Where a drone's leg meets its landing skid, a joint in two mirrored halves grips both tubes. This is the half on the +x side. The datum is the crossing of the two tube axes, which lie in the plane x = 0; z runs up the leg.

- Skid: 30 mm outside, 1 mm wall, 3° off square to the leg, dropping toward +y. A 5 mm hole in its +x side, on the x axis, must stop it sliding and turning.
- Leg: 30 mm outside, 1 mm wall, its end 19 mm above the datum.
- Other half: on the −x side, joined by M4 screws along x at y ±24 mm, z 27 and 60 mm.
- Load: a hard landing sends 270 N down the leg.
- Knocks, wet ground and detergent.
- 480 of this half a year.

A split along the plane of both axes suits the clamping and the moulding alike: each bore becomes an open trough, the screw holes run along x, and the tool opens straight without slides. At 480 a year for each half, a simple tool is worth having. PA6-GF30 stands knocks and detergent.

The shell stops 0.4 mm short of the plane. With its partner that leaves 0.8 mm, so the screws squeeze the tubes before the halves touch.

The leg rests on a ledge 19 mm above the datum, 0.8 mm wide. Over both halves it has 73 mm², and 270 N makes 3.7 MPa. A tapered peg reaches 3 mm into the skid's hole.

Walls are 3.4 mm round the skid and 2.9 mm round the leg. The shell holds 56 mm of skid and, with its top 72 mm above the datum, 53 mm of leg. Four ears, 4 mm thick, carry the screws.

The part in FreeCAD (millimetres):

```python
"""Right skid shell."""

import math

import FreeCAD as App
import Part
from FreeCAD import Vector

LEG_D = 30
LEG_SPLAY = 15
LEG_TURN = 12
SKID_D = 30
TEE_WALL = 3.4
TEE_HALF = 28
TEE_H = 72
TEE_FLOOR = 19
TEE_GAP = 0.4
TEE_EAR_T = 4
TEE_EAR_D = 11
TEE_SCREW_Y = 24
PEG_D, PEG_L = 5, 3  # a peg in each skid shell keeps the skid from sliding and turning
X = Vector(1, 0, 0)
Y = Vector(0, 1, 0)
Z = Vector(0, 0, 1)
LEG_WAY = (App.Rotation(Z, LEG_TURN) * App.Rotation(Y, -LEG_SPLAY)).multVec(Vector(0, 0, -1))  # down the leg at the drone's +x, +y corner, in the drone's own axes with Z upright
CLEAR = {3: 3.4, 4: 4.5, 5: 5.5, 6: 6.6}


def both(half):
    return -half, half


def outline(corners):
    """A face through corners (r, z) or (r, z, radius), on the -x side of Z so that the seams fall outside the shell."""
    points, arcs = [Vector(-c[0], 0, c[1]) for c in corners], []
    for k, (p, corner) in enumerate(zip(points, corners)):
        back = (points[k - 1] - p).normalize()
        on = (points[(k + 1) % len(points)] - p).normalize()
        r, half = (corner[2] if len(corner) > 2 else 0), back.getAngle(on) / 2
        if r:
            middle = p + (back + on).normalize() * (r / math.sin(half) - r)
            arcs.append((p + back * (r / math.tan(half)), middle, p + on * (r / math.tan(half))))
        else:
            arcs.append((p, p, p))
    edges = []
    for (a, m, b), following in zip(arcs, arcs[1:] + arcs[:1]):
        if (a - b).Length > 1e-6:
            edges.append(Part.Arc(a, m, b).toShape())
        if (following[0] - b).Length > 1e-6:
            edges.append(Part.LineSegment(b, following[0]).toShape())
    return Part.Face(Part.Wire(edges))


def turned(profile):
    """A piece turned about Z from its (r, z) outline."""
    return outline(profile).revolve(Vector(0, 0, 0), Z, 360)


SKID_WAY = Vector(0, math.sqrt(1 - LEG_WAY.y**2), -LEG_WAY.y)  # in a skid tee, whose Z runs up the leg


def barrel(d, start, end):
    return turned([(0, start - 0.6), (d / 2, start, 1.5), (d / 2, end, 1.5), (0, end + 0.6)])


SKID_SEAT = App.Placement(Vector(0, 0, 0), App.Rotation(Z, SKID_WAY)).toMatrix()
SKID_TEE_SCREWS = [(y, z) for y in both(TEE_SCREW_Y) for z in (27, TEE_H - 12)]
TEE_SEAT_X = TEE_GAP + TEE_EAR_T


def slot(x, y1, y2, z, r):
    """A slot's wire at x, round the centres y1 < y2."""
    return Part.Wire([
        Part.LineSegment(Vector(x, y1, z - r), Vector(x, y2, z - r)).toShape(),
        Part.Arc(Vector(x, y2, z - r), Vector(x, y2 + r, z), Vector(x, y2, z + r)).toShape(),
        Part.LineSegment(Vector(x, y2, z + r), Vector(x, y1, z + r)).toShape(),
        Part.Arc(Vector(x, y1, z + r), Vector(x, y1 - r, z), Vector(x, y1, z - r)).toShape(),
    ])


def screw_ear(y, z):
    """An ear from the screw towards the leg, with 2 degrees of draft."""
    y1, y2 = sorted((y, y - math.copysign(6, y)))
    r = TEE_EAR_D / 2
    top = r - TEE_SEAT_X * math.tan(math.radians(2))
    return Part.makeLoft([slot(0, y1, y2, z, r), slot(TEE_SEAT_X, y1, y2, z, top)], True, True)


def tee_shell(barrels, bore, screws):
    """Half of a tee, on the +x side of both tubes' axes; each ear points away from its tube."""
    shell = barrels[0].fuse(barrels[1:] + [screw_ear(y, z) for y, z in screws])
    shell = shell.cut(bore)
    shell = shell.cut([Part.makeCylinder(CLEAR[4] / 2, TEE_SEAT_X + 1, Vector(0, y, z), X) for y, z in screws])
    side = Part.makeBox(TEE_HALF, 3 * TEE_HALF, 2 * TEE_H, Vector(TEE_GAP, -1.5 * TEE_HALF, -TEE_H / 2))
    return shell.common(side).removeSplitter()


def stepped_bore(d, ledge, end):
    return turned([(0, 0), (d / 2 - 0.8, 0), (d / 2 - 0.8, ledge - 0.02), (d / 2, ledge), (d / 2, end), (0, end)])


def skid_bores():
    peg = Part.makeCone(PEG_D / 2 - 0.03, PEG_D / 2 - 0.15, PEG_L + 0.5, X * (SKID_D / 2 + 0.5), X * -1)
    end = TEE_HALF + 1
    skid = turned([(0, -end), (SKID_D / 2, -end), (SKID_D / 2, end), (0, end)]).transformed(SKID_SEAT)
    return skid.fuse(stepped_bore(LEG_D, TEE_FLOOR, TEE_H + 1)).cut(peg)


barrels = [
    barrel(SKID_D + 2 * TEE_WALL, -TEE_HALF, TEE_HALF).transformed(SKID_SEAT),
    barrel(LEG_D + 2 * TEE_WALL - 1, 0, TEE_H),
]

result = tee_shell(barrels, skid_bores(), SKID_TEE_SCREWS)
Part.show(result)
```
